The core carries the flux of a 12-pole magnet rotor, 88.6 mm across and 29 long, through the winding: 0.49 mWb a pole at 75 Hz. The winding has 18 coils, each spanning one pole, and each of their 36 sides holds 64 wires of 0.85 mm. About the same axis, two housings with 137 mm bores each cover 13.3 mm of the core's length from its ends; they take their alignment from it and clamp it with 14 kN. Four M5 screws pass along the outside on a 138 mm circle, at 45 degrees. Peak torque is 45 N m. We build 4,000 a year.

Alternating flux calls for thin sheet: 58 laminations of 0.5 mm M400-50A, stamped and interlocked in a progressive die, which this volume supports. They make 29 mm, the rotor's length.

The bore is 90, which leaves an air gap of 0.7. One slot for each coil side makes 36. Each has about 84 mm² for 36 mm² of copper and its insulation, between parallel teeth 4.3 wide. The mouth is 2 mm, enough to draw in single wires. Behind the slots the yoke is 5.4 mm and carries half a pole's flux: 0.000245 / (0.0054 x 0.029) = 1.6 T.

The outside is ground to 136.97, true to the bore, because it aligns both housings. Four notches of 5.5 mm diameter clear the screws. They lie behind teeth, not slots, so 4.8 mm of steel remains between notch and slot.

CAD program (FreeCAD, mm):

```python
"""Stator core. Interlocked laminations, with a notch for each of the four long screws."""

import math
import FreeCAD as App
import Part
from FreeCAD import Vector

SCREW_CIRCLE = 138
UPPER, LOWER = (45, 135), (225, 315)  # the lower screws also carry the foot
SCREW_ANGLES = UPPER + LOWER
SCREW_HOLE = 5.5
SEAT_D = 137  # JS7
STACK = 29
STATOR_PLAY = 0.03  # 0 to 0.06
STATOR_BORE = 90
SLOTS = 36
TOOTH = 4.3
SLOT_MOUTH, SLOT_START, SLOT_END = 2, 46, 63.1
STATOR_D = SEAT_D - STATOR_PLAY
SLOT_PITCH = 360 / SLOTS


def polar(radius, angle, z=0):
    return Vector(radius * math.cos(math.radians(angle)), radius * math.sin(math.radians(angle)), z)


def screw_places(angles=SCREW_ANGLES):
    return [polar(SCREW_CIRCLE / 2, angle, -STACK / 2) for angle in angles]


def slot_face(inset=0.0, start=SLOT_START):
    """A round-bottomed slot on the x axis between two parallel teeth, or what is left of it inside a lining."""
    lean = math.radians(SLOT_PITCH / 2)
    centre = (SLOT_END + TOOTH / 2) / (1 + math.sin(lean))
    near = Vector(start, (start * math.sin(lean) - TOOTH / 2 - inset) / math.cos(lean), 0)
    far = Vector(centre, 0, 0) + polar(SLOT_END - centre - inset, 90 + SLOT_PITCH / 2)
    near_low = Vector(near.x, -near.y, 0)
    far_low = Vector(far.x, -far.y, 0)
    return Part.Face(Part.Wire([
        Part.LineSegment(far, near).toShape(),
        Part.LineSegment(near, near_low).toShape(),
        Part.LineSegment(near_low, far_low).toShape(),
        Part.Arc(far_low, Vector(SLOT_END - inset, 0, 0), far).toShape(),
    ]))


stock = 0

origin, axis = Vector(0, 0, 0), Vector(0, 0, 1)
bottom = Vector(0, 0, -STACK / 2)

core = Part.makeCylinder(STATOR_D / 2 + stock, STACK, bottom)
core.rotate(origin, axis, UPPER[0])  # puts the seam in a screw notch
core = core.cut(Part.makeCylinder(STATOR_BORE / 2, STACK, bottom))

slot = slot_face().translated(bottom).extrude(Vector(0, 0, STACK))
mouth = Part.makeBox(2 * SLOT_MOUTH, SLOT_MOUTH, STACK,
                     Vector(SLOT_START - SLOT_MOUTH, -SLOT_MOUTH / 2, -STACK / 2))
cutters = []
for i in range(SLOTS):
    cutters.append(slot.rotated(origin, axis, i * SLOT_PITCH))
    cutters.append(mouth.rotated(origin, axis, i * SLOT_PITCH))
for place in screw_places():
    cutters.append(Part.makeCylinder(SCREW_HOLE / 2, STACK, place))

result = core.cut(cutters)
Part.show(result)
```
